Three glass windows in a camera's front must be held down on their sealing rings. The front is 40 x 54 mm with 4 mm corners. From its centre, a 20 mm lens glass lies in the middle and two 12 mm lamp glasses lie 18.3 to either side along the length, all flush with the surface. M2.5 screws pass through the front at 16 across and 23 along, in each corner. The squeezed rings push outwards with about 115 N under the lens and 65 N under each lamp glass. This is the foremost surface of a pipe crawler, so it scrapes along debris in dirty water. 600 a year.

Flush glasses need only a flat plate over their edges, and laser-cut sheet gives that without tooling. 304 stainless withstands scraping and sewage better than a coated aluminium plate.

The outline repeats the camera's front, 40 x 54 with 4 mm corners, so no edge stands out to catch. The openings are 17 and 9.5 mm, which lap the lens glass by 1.5 and the lamp glasses by 1.25 all round. Four 2.9 mm holes pass the screws.

Thickness follows from the rings' push. Half of the 245 N goes to each pair of screws, 23 from the centre, so the moment there is 122.5 × 23 - 65 × 18.3 = 1,630 N mm. Beside the lens opening 23 mm of width remains. At 1.9 thick its section modulus is 23 × 1.9² / 6 = 13.8 mm³, which gives about 118 MPa.

The cut along the long centre line is weaker. The three openings leave only 54 - 17 - 2 × 9.5 = 18 mm there, and the screws stand 16 to either side. With the whole push taken on that line, the moment is 122.5 × 16 = 1,960 N mm and the section modulus 18 × 1.9² / 6 = 10.8 mm³, which gives about 181 MPa. That is still under the yield of 304, about 205 MPa, and the true stress is lower, as the rings push on both sides of the line and not on it.

CAD program (CadQuery, mm):

```python
"""Window retainer."""

import cadquery as cq

RIGHT, LEFT = -1, 1
SIDES = (RIGHT, LEFT)
CLEAR = {2: 2.4, 2.5: 2.9, 3: 3.4, 4: 4.5, 6: 6.6}
CAMERA_Y = 20
CAMERA_R = 27
CAMERA_EDGE = 4
RETAINER_T = 1.9
FACE_SCREWS = [(sx * 16, sy * 23) for sx in SIDES for sy in SIDES]
LENS_GLASS = (20, 2)
SPOT_GLASS = (12, 2)
SPOT_AT = 18.3

SPOTS = [(0, side * SPOT_AT) for side in SIDES]

retainer = (
    cq.Workplane("XY")
    .box(2 * CAMERA_Y, 2 * CAMERA_R, RETAINER_T, centered=(True, True, False))
    .edges("|Z")
    .fillet(CAMERA_EDGE)
    .faces(">Z")
    .workplane(origin=(0, 0, RETAINER_T))
    .pushPoints([(0, 0)])
    .hole(LENS_GLASS[0] - 3)
    .pushPoints(SPOTS)
    .hole(SPOT_GLASS[0] - 2.5)
    .pushPoints(FACE_SCREWS)
    .hole(CLEAR[2.5])
)

result = retainer
```
